The cell of a toy glider may be reached only with a tool. This cover closes the cockpit above it and completes the nose's outside shape.

Datum: y aft from the nose, z up from the belly, on the centre plane.

- The opening runs from y 29 to 96.5. The pod there is up to 39 mm wide, widest at about z 24 near y 66, and its back rises to about z 54.
- The rim lies flush in a foam recess that can be shaped to suit.
- One thread-forming screw, 1.7 x 5 mm, comes up from below at y 78. It stands 3.8 mm out of a column whose top is at z 42.5. A cup on the column, 3.9 mm wide at its floor and 1.2 mm deep, can centre the joint.
- The cell reaches z 34.5 and its leads about z 38.
- It takes grass landings and repeated opening.
- 100,000 are needed yearly.

A single screw has to hold the whole cover, so the shell must be stiff enough to pull its rim down all round. I use ABS, injection moulded, 1 mm thick; the double curve of the pod gives the stiffness.

The seam dips to z 25.5 at y 66, just above the pod's widest line. The shell therefore never closes in below, and it draws straight off the core and lifts straight off the aircraft.

Inside, a boss 3.6 mm in diameter at its foot comes down to z 42.5 and stands on the column. It enters the cup with 0.15 mm of room all round, which centres the cover before the screw bites. The pilot hole is 1.4 mm for the 1.7 mm thread and 7 mm deep, so the 3.8 mm of screw never reaches its end. The boss widens upward by 0.6° a side to leave the mould.

The model, in build123d:

```python
"""Canopy."""

import functools
import math
from build123d import *

LENGTH = 385
FOAM_DRAFT = 2
PLASTIC_DRAFT = 0.6
BODY = [(0, 1, 16.5, 18.5), (0.5, 2.5, 14, 21), (5, 6, 10, 25.5), (16, 11, 6, 31.5), (34, 16, 2.5, 38.5),
        (58, 19, -0.3, 46), (85, 19.5, 0, 52.5), (115, 19, 2, 57), (152, 18, 6, 58), (194, 16.5, 15, 56),
        (240, 14, 24, 55.5), (288, 12, 30.5, 56), (331, 10, 34, 56), (362, 7, 36.5, 55), (LENGTH, 4.5, 39.5, 53.5)]
FULLNESS = 2.2  # of the sections; 2 is an ellipse
BOARD_BAY = (73, 143.3, 21.2, 16.5)
SEAM = [(26.5, 40), (30, 35), (38, 29.5), (50, 26.5), (66, 25.5), (80, 28), (89.5, 35), (94.5, 45), (96.5, 57)]
CANOPY_WALL = 1
COLUMN_Y = 78
COLUMN_TOP = 42.5
POST_D = 3.6
PILOT_D = 1.4
PILOT_DEPTH = 7


def fair(rows, steps=3):
    """Stations on the cubic B-splines that the rows guide, so many to a row."""
    beyond = lambda a, b: [2 * u - v for u, v in zip(a, b)]
    guide = [beyond(*rows[:2]), *rows, beyond(*rows[:-3:-1])]
    stations = []
    for k in range(len(rows) - 1):
        for t in (i / steps for i in range(steps)):
            weights = ((1 - t) ** 3, 3 * t ** 3 - 6 * t * t + 4, 3 * t * (1 + t - t * t) + 1, t ** 3)
            stations.append([sum(w * v for w, v in zip(weights, column)) / 6 for column in zip(*guide[k:k + 4])])
    return [*stations, rows[-1]]


def oval(y, half, belly, back):
    """A section of the fuselage."""
    full = lambda v: math.copysign(abs(round(v, 9)) ** (2 / FULLNESS), v)
    turns = [k * math.tau / 16 for k in range(16)]
    points = [Vector(half * full(math.sin(t)), y, (back + belly - (back - belly) * full(math.cos(t))) / 2) for t in turns]
    return Face(Wire([Edge.make_spline(points, periodic=True, parameters=list(range(17)))]))


def level(y, z, x=0):
    return Plane(origin=(x, y, z))


@functools.cache
def skin():
    """The fuselage's whole outside, from which the canopy is cut."""
    with BuildPart() as body:
        loft([oval(*station) for station in fair(BODY)])
    return body.part


@functools.cache
def lining(wall):
    """The pod, one wall under its skin."""
    stations = [s for s in fair(BODY) if SEAM[0][0] - 15 < s[0] < BOARD_BAY[1] + 30]
    with BuildPart() as body:
        loft([oval(y, half - wall, belly + wall, back - wall) for y, half, belly, back in stations])
    return body.part


def across(profile, reach=25):
    """A side view drawn out from the centre plane past both flanks."""
    with BuildPart() as block:
        with BuildSketch(Plane.YZ):
            add(profile)
        extrude(amount=reach, both=True)
    return block.part


def above(curve, lean=FOAM_DRAFT):
    """All that lies above a curve in the side view; a positive lean parts its ends upward."""
    (front, low), (rear, high) = curve[0], curve[-1]
    slope = math.tan(math.radians(lean))
    with BuildSketch() as room:
        with BuildLine():
            Spline(*curve) if len(curve) > 2 else Line(*curve)
            Polyline(curve[-1], (rear + (80 - high) * slope, 80), (front - (80 - low) * slope, 80), curve[0])
        make_face()
    return room.sketch


def canopy_hollow():
    """The canopy's inside, round the boss that its screw goes into."""
    foot = level(COLUMN_Y, COLUMN_TOP)
    with BuildPart() as room:
        add(lining(CANOPY_WALL))
        with BuildSketch(foot):
            Circle(POST_D / 2)
        extrude(amount=12, taper=-PLASTIC_DRAFT, mode=Mode.SUBTRACT)
        with BuildSketch(foot):
            Circle(PILOT_D / 2)
        extrude(amount=PILOT_DEPTH)
    return room.part


with BuildPart() as canopy:
    add(across(above(SEAM)))
    add(canopy_hollow(), mode=Mode.SUBTRACT)
    add(skin(), mode=Mode.INTERSECT)

result = canopy.part
```
